This block links an air cylinder to the pawl that steps a seeder's table. It rides on a miniature rail carriage and moves 60 mm along y.

Datum: x = 0 on the rail's centre, y = 0 at the pawl's axis, z = 0 on the carriage's top.
- Carriage: 27 x 45.4, centred at y 1, four M3 threads on a 20 x 20 square, 3.5 deep.
- Cylinder joint: M8 stud, 11 long, at z 7; its shoulder is at y -38.
- Pawl: turns on a shoulder screw with an M6 thread 11 long, at z 14.5; the screw's seat is at x -15.
- Pawl stop: a 5 mm pin at y -15, z 5, standing out 9.5 on the pawl's side.
- Pawl spring: M4 post, thread 7 long, at y 33, z 5, same side.
- At the end of the stroke a valve plunger at x 0, z 7 is pressed by a face at y 38.

The pawl pushes with up to 188 N. Damp, dusty air; 300 a year.

All the neighbours meet flat faces at right angles, so a sawn length of 6061-T6 flat bar will do: 30 wide, 25 high and 76 long. The length runs from the joint's shoulder at y -38 to the valve's contact face at 38, so the plain rear end works the valve with no extra piece.

Every thread is deeper than what enters it: M8 is 13 deep for 11, M6 13 for 11 and M4 9 for 7. The stop pin's hole goes right through the 30, so a worn pin can be driven out.

Four 3.4 holes drop to the carriage. Their 6.5 counterbores are 3 deep, which leaves 22 under the heads. M3 x 25 screws then enter the carriage by 3 of its 3.5 and can't bottom.

The 188 N acts beside and above the cylinder's line. The carriage takes that moment, so the piston rod doesn't.

The model, in build123d:

```python
"""Pawl carrier, drawn where it stands in the machine: the brief's datum is at x -59, y 235, z 729."""

from collections import namedtuple
from build123d import *

SIDES = (1, -1)  # right, left
HAT_T = 4
HAT_Z = 712
BED_Y = (135, 382)
BED_Z = HAT_Z + HAT_T
INDEX_X = -59
INDEX_Z = 736
FLOAT_L = 30
FLOAT_STUD = 11
RUNNER_H = 13
RUNNER_HOLES = 20
CARRIER_W, CARRIER_L, CARRIER_H, CARRIER_Y, CARRIER_Z = 30, 76, 25, BED_Y[0] + 32 + FLOAT_L, BED_Z + RUNNER_H
PAWL_Y = CARRIER_Y + CARRIER_L / 2
PAWL_Z = 743.5
PAWL_STOP = (-15, -9.5)
CARRIER_ANCHOR = (33, -9.5)
ANCHOR_X = -87
RUNNER_Y = PAWL_Y + 1
G18, G14 = 9.73, 13.16
LEAD_IN = 0.4
THREAD = {3: 0.5, 4: 0.7, 5: 0.8, 6: 1, 8: 1.25, 10: 1.5, 12: 1, 14: 1, 16: 2, 22: 1.5, 28: 1.5, 48: 1.5, G18: 0.907, G14: 1.337}
CLEAR = {3: 3.4, 4: 4.5, 5: 5.5, 6: 6.6, 8: 9}
X, Y, Z = Vector(1, 0, 0), Vector(0, 1, 0), Vector(0, 0, 1)
UP = (Align.CENTER, Align.CENTER, Align.MIN)


def facing(point, way, x=None):
    """A place at point whose z axis runs along way."""
    return Plane(origin=point, z_dir=way, x_dir=x).location


CARRIER_HOOK = Vector(ANCHOR_X, PAWL_Y, PAWL_Z) + Vector(0, *CARRIER_ANCHOR)
Bore = namedtuple("Bore", "at into d depth kind blind sink", defaults=("drill", False, 0))


def clearance(at, into, screw, depth, sunk=False):
    return Bore(at, into, CLEAR[screw], depth, sink=2.24 * screw * sunk)


def tapped(at, into, screw, depth, blind=False):
    return Bore(at, into, screw, depth, "tap", blind)


def tap_drill(d):
    return {8: 6.8, G18: 8.8}.get(d, d - THREAD[d])


def drill(holes):
    for hole in holes:
        with Locations(facing(hole.at, hole.into)):
            Cylinder(hole.d / 2, hole.depth, align=UP, mode=Mode.SUBTRACT)
            if hole.kind == "tap" and hole.blind:
                Cylinder(tap_drill(hole.d) / 2, hole.depth + 2 * THREAD[hole.d], align=UP, mode=Mode.SUBTRACT)
            if hole.sink:
                Cone(hole.sink / 2, hole.d / 2, (hole.sink - hole.d) / 2, align=UP, mode=Mode.SUBTRACT)


def drilled_bar(x, y, z, holes):
    """A length of flat bar between the given limits, with its holes."""
    with BuildPart() as bar:
        with BuildSketch(Plane.XY.offset(z[0])):
            with Locations((sum(x) / 2, sum(y) / 2)):
                Rectangle(x[1] - x[0], y[1] - y[0])
        extrude(amount=z[1] - z[0])
        drill(holes)
    return bar.part


CARRIER_SIDE = INDEX_X - CARRIER_W / 2
CARRIER_BOX = ((CARRIER_SIDE, CARRIER_SIDE + CARRIER_W), (CARRIER_Y, CARRIER_Y + CARRIER_L), (CARRIER_Z, CARRIER_Z + CARRIER_H))
RUNNER_SCREWS = [(s * RUNNER_HOLES / 2, t * RUNNER_HOLES / 2) for s in SIDES for t in SIDES]
CARRIER_SEATS, CARRIER_SINK = [(INDEX_X + x, RUNNER_Y + y, CARRIER_Z + CARRIER_H) for x, y in RUNNER_SCREWS], 3
CARRIER_HOLES = [tapped((INDEX_X, CARRIER_Y, INDEX_Z), Y, 8, FLOAT_STUD + 2, True), tapped((CARRIER_SIDE, PAWL_Y, PAWL_Z), X, 6, 13, True),
                 tapped((CARRIER_SIDE, CARRIER_HOOK.Y, CARRIER_HOOK.Z), X, 4, 9, True),
                 Bore((CARRIER_SIDE, PAWL_Y + PAWL_STOP[0], PAWL_Z + PAWL_STOP[1]), X, 5, CARRIER_W, sink=5 + 2 * LEAD_IN),
                 *[hole for p in CARRIER_SEATS for hole in (clearance(p, -Z, 3, CARRIER_H), Bore(p, -Z, 6.5, CARRIER_SINK, "flat", True))]]

result = drilled_bar(*CARRIER_BOX, CARRIER_HOLES)
```
